The chip drum of our dust collector rolls on four castors, each screwed into a round M10 nut of 20 mm diameter and 13 mm height. The drum's floor is only 2 mm sheet, so something has to spread each nut's load.

Work from the drum's axis and the floor's underside. That underside is level from 275 to 302 mm radius. At about 306 mm a rim turns down for 15 mm. The nut's axis lies at 292 mm radius, and the castor's stem sticks 2 mm out of the nut's upper end.

Each castor carries 169 N with the drum full. Towed against a 10 mm threshold, its wheel is pushed back with 275 N. The axle is 54 mm below the floor and trails by 26 mm, so the floor sees 275 × 54 + 169 × 26 = 19,200 N·mm. The castors swivel, so this can come from any side. That makes 8,000 pieces a year.

On a 20 mm nut, 19 N·m means a push and pull of about 950 N on thin sheet. The pad stretches that base to 153 mm along the drum's edge, where the pair drops to about 125 N.

Across the drum there is only 27 mm of level floor. The pad fills it, from 275 to 302.2 mm radius. Its outer edge stops some 4 mm short of the rim, so one weld fills the corner and ties the pad to floor and rim together. The rim then takes the load that comes from that side.

It is laser-cut from 5 mm S235. At the hole, half the moment goes each way through 16.2 mm of width: 9,600/(16.2 × 5²/6) = 142 MPa, without counting the floor or the nut.

The 11 mm hole centres the nut for welding and takes the tip of the castor's stem. The corners have an 8 mm radius, so the weld can run round them.

The part in CadQuery (millimetres):

```python
"""Castor pad. Lies under the floor's flat border, toward +x; the weld along its outer edge fills the corner to the rim.
The drum's axis is z, upward. The pad's lower face, which takes the nut, lies on z = 0, and the floor's underside on z = 5."""

import cadquery as cq

DRUM_R = 310
DRUM_T = 0.8
FLOOR_T = 2
FLOOR_CORNER = 4
CASTOR_PAD_ARC, CASTOR_PAD_T, CASTOR_PAD_CORNER = 30, 5, 8  # ties a castor's nut to floor and rim, which bear about 100 MPa as a full drum is towed over a cord
FLOOR_LEAD = 1  # its tapered rim enters the shell with this play, and is pressed home
FLOOR_CROWN = [(0, 14), (80, 14), (275, 0)]  # stiffens the floor against chips and suction
SMALL_CIRCLE_R = 292
FLOOR_R = DRUM_R - DRUM_T - FLOOR_T
CLEAR = {3: 3.4, 4: 4.5, 5: 5.5, 6: 6.6, 8: 9, 10: 11}

inside, outside = FLOOR_CROWN[-1][0], FLOOR_R - FLOOR_LEAD - FLOOR_CORNER
pad = (
    cq.Workplane("XZ")
    .moveTo(inside, 0)
    .rect(outside - inside, CASTOR_PAD_T, centered=False)
    .revolve(CASTOR_PAD_ARC, (0, 0, 0), (0, 1, 0))
    .rotate((0, 0, 0), (0, 0, 1), -CASTOR_PAD_ARC / 2)
    .edges("|Z")
    .fillet(CASTOR_PAD_CORNER)
    .faces(">Z")
    .workplane(origin=(0, 0, 0))
    .pushPoints([(SMALL_CIRCLE_R, 0)])
    .hole(CLEAR[10])  # centres the nut for welding, and takes the tip of the castor's stem
)

result = pad
```
